A small indoor robot needs a lower front skin that feels low obstacles: a touch pushes it up to 15 mm back against springs that reach 75 N. A knock on one corner also turns it up to 2° in its guides, which takes that side's back edge 19 mm back. Heights are from the floor, lengths forward from the wheel axle, at rest. Two ABS blocks carry it. They are centred 190 mm either side of the middle, 258 forward, with their tops at 134 high, and offer faces 26 mm further out, turned 40° from straight ahead and leaning 6° inward toward the floor. Casters at ±150, 218 forward, sweep a 58 mm radius. Fixed side covers end 220 forward, and a fixed plate at 172 high reaches 324 forward; the space above it must stay clear for a scanner. Four 21 mm square sonars look out at ±58 and ±88, 61 high. Keep within 250 mm of the middle and at least 30 off the floor. We need 20 a year.

The skin must be light, take knocks and clear its neighbours at both ends of the stroke. Twenty a year suits ABS sheet, formed over a simple tool and routed.

The front wall is 3.2 mm thick. The upper and lower walls slope 3° so that the part leaves the tool, and their outer edges are rounded to 7 mm. Both walls are routed away to a 14 mm rim, which keeps the shell stiff and leaves the middle open. With the bumper pushed straight and fully back, the upper rim stops 2 mm short of the fixed plate. After a full knock on one corner, that side's rim comes 1 mm past the plate's edge, but passes 1 mm below it.

The lower rim is scalloped at 61 mm radius. The scallops centre on the caster axes at full stroke, where room is shortest. The back edge stands 241 mm forward at rest and 226 when pushed straight in, 6 mm short of the side covers. A full knock on one corner takes that side's back edge 4 mm further, to 222, which still leaves 2 mm. An edge at 237 would come to 218, 2 mm into the cover. The same knock moves the scallop 2.4 mm off the caster's axis: at 59 mm radius it would come 1.4 mm into the caster's sweep, and at 61 it clears it by 0.6 mm. Where the scallops come nearest the front wall, they leave the lower rim only 3.6 mm wide. Flat corner faces give the blocks a bonding surface, and the four sonar windows sit in a shallow bay.

CAD program (FreeCAD, mm):

```python
"""Bumper. Its front faces -Y and z is the height from the floor. y = 0 lies 10 mm ahead of the wheel axle at rest, and 5 mm behind it at full stroke."""

import FreeCAD as App
import Part
from FreeCAD import Vector
from math import cos, hypot, radians, sin, tan

BASE_W, SKIRT_Z, WAIST_Z, COVER_TOP = 500, 36, 193, 368
SLOT_Z = (172, 211)  # floor and ceiling of the scanner slot
NOSE_Y, CREASE, CORNER, CORNER_R = 348, (187, 297), (235, 257), 14  # plan of both ends at the waist
SEAM_Y = 222
COVER_T, COVER_R, COVER_RIM, LEAN, DRAFT = 3.2, 7, 14, 8, 3
SONAR_X, SONAR_Z, SONAR_W, SONAR_BAY = (-88, -58, 58, 88), 61, 21, (120, 79, 4)  # bay: half width, top, depth
BUMPER_THINNING = 0.95  # its level walls come out thinner than its front
BUMPER_TRAVEL, BUMPER_LEAD = 15, 10  # at rest the bumper stands 10 further forward than it is drawn
BUMPER_ROOM = BUMPER_TRAVEL - BUMPER_LEAD
CASTER_AT = (150, 218)
CASTER_ROOM = 61  # the caster sweeps 58, and a knock on one corner moves the scallop 2.4 off its axis
KNOCK_ROOM = 4  # such a knock takes that side's back edge so much further back than a straight push
BOTH = (-1, 1)


def outline(points, nose=None):
    """A closed wire through (x, y, z) corners; (x, y, z, r) rounds that corner, but not the first or last. With a nose, an arc through it closes the wire."""
    corners = [Vector(*p[:3]) for p in points]
    radii = [p[3] if len(p) == 4 else 0 for p in points]
    if nose is None:
        corners.append(corners[0])
        radii.append(0)
    edges, start = [], corners[0]
    for i in range(1, len(corners)):
        corner, r = corners[i], radii[i]
        if r:
            before = (corners[i - 1] - corner).normalize()
            after = (corners[i + 1] - corner).normalize()
            half = before.getAngle(after) / 2
            first = corner + before * (r / tan(half))
            middle = corner + (before + after).normalize() * (r / sin(half) - r)
            last = corner + after * (r / tan(half))
            edges.append(Part.LineSegment(start, first).toShape())
            edges.append(Part.Arc(first, middle, last).toShape())
            start = last
        else:
            edges.append(Part.LineSegment(start, corner).toShape())
            start = corner
    if nose is not None:
        edges.append(Part.Arc(start, Vector(*nose), corners[0]).toShape())
    return Part.Wire(edges)


SLOPE, TILT = tan(radians(DRAFT)), tan(radians(LEAN))


def end_plan(inset, z, back):
    """Plan of the base's front end at height z, so far inside the skin, back to y."""
    shift = abs(z - WAIST_Z) * TILT
    facet = (CREASE[1] - CORNER[1]) / (CORNER[0] - CREASE[0])
    corner = (CORNER[0] - inset, shift - CORNER[1] + inset * (hypot(1, facet) - facet))
    crease = (CREASE[0] - inset * sin(radians(35)), shift - CREASE[1] + inset * cos(radians(35)))
    tail = (corner[0] + (back - corner[1]) * SLOPE, back)
    r = max(CORNER_R - inset, 10)
    points = [
        (crease[0], crease[1], z),
        (corner[0], corner[1], z, r),
        (tail[0], tail[1], z),
        (-tail[0], tail[1], z),
        (-corner[0], corner[1], z, r),
        (-crease[0], crease[1], z),
    ]
    return outline(points, (0, shift - NOSE_Y + inset, z))


def sonar_bay(inset, y):
    """Section at y of the recess round the sonars, whose walls slope gently."""
    half = SONAR_BAY[0] + 1.6 * (42 - NOSE_Y - y) + 1.78 * inset
    top = SONAR_BAY[1] + 0.7 * (31 - NOSE_Y - y) + 1.2 * inset
    return outline([(-half - 8, y, 10), (half + 8, y, 10), (half - 8, y, top, 26), (8 - half, y, top, 26)])


def plain_end(low, high, inset, past, sunk=0):
    back, reach = past - SEAM_Y, NOSE_Y + 10 - SEAM_Y
    lid = inset * BUMPER_THINNING
    side = [(back, low + lid - past * SLOPE), (back, high - lid + past * SLOPE), (-SEAM_Y - reach, high - lid - reach * SLOPE), (-SEAM_Y - reach, low + lid + reach * SLOPE)]
    body = Part.makeLoft([end_plan(inset + sunk, z, back + 5) for z in (low - 5, high + 5)], True, True)
    profile = Part.Face(outline([(-BASE_W, y, z) for y, z in side]))
    body = body.common(profile.extrude(Vector(2 * BASE_W, 0, 0)))
    # the edges of the level walls, except at the back
    rims = [e for e in body.Edges if e.BoundBox.ZLength < 20 and e.CenterOfMass.y < back - 0.1]
    return body.makeFillet(COVER_R - inset, rims)


def end_body(low, high, inset=0.0, past=0.0):
    """An end of the base between two heights; with an inset it is the tool that the cover is formed on."""
    bay = Part.makeLoft([sonar_bay(inset, y - NOSE_Y) for y in (8, 62)], True, False)
    bay = bay.cut(plain_end(low - 0.2, high, inset, past, SONAR_BAY[2]))
    return plain_end(low, high, inset, past).cut(bay)


def rim_cut(z):
    """What is routed out of a cover's level wall, leaving a rim."""
    face = Part.Face(end_plan(COVER_RIM, z, 20 - SEAM_Y))
    return face.translated(Vector(0, 0, -12)).extrude(Vector(0, 0, 24))


def caster_cut(travel=0):  # room for the castors to swivel
    return [Part.makeCylinder(CASTER_ROOM, 24, Vector(s * CASTER_AT[0], -CASTER_AT[1] - travel, SKIRT_Z - 12)) for s in BOTH]


def sonar_windows():
    windows = []
    for x in SONAR_X:
        window = Part.makeBox(SONAR_W, 60, SONAR_W, Vector(x - SONAR_W / 2, -NOSE_Y, SONAR_Z - SONAR_W / 2))
        windows.append(window.makeFillet(4, [e for e in window.Edges if e.BoundBox.YLength > 50]))
    return windows


low = SKIRT_Z
high = SLOT_Z[0]
cuts = [rim_cut(SKIRT_Z), *caster_cut(BUMPER_ROOM), rim_cut(SLOT_Z[0])]
travel = BUMPER_ROOM

part = end_body(low, high, past=-travel)
part = part.cut(end_body(low, high, COVER_T, 5))
# the back edge is routed off here
part = part.cut(Part.makeBox(BASE_W, SEAM_Y, COVER_TOP, Vector(-BASE_W / 2, -SEAM_Y - travel - KNOCK_ROOM, 0)))
for cut in cuts + sonar_windows():
    part = part.cut(cut)

result = part.removeSplitter()
Part.show(result)
```
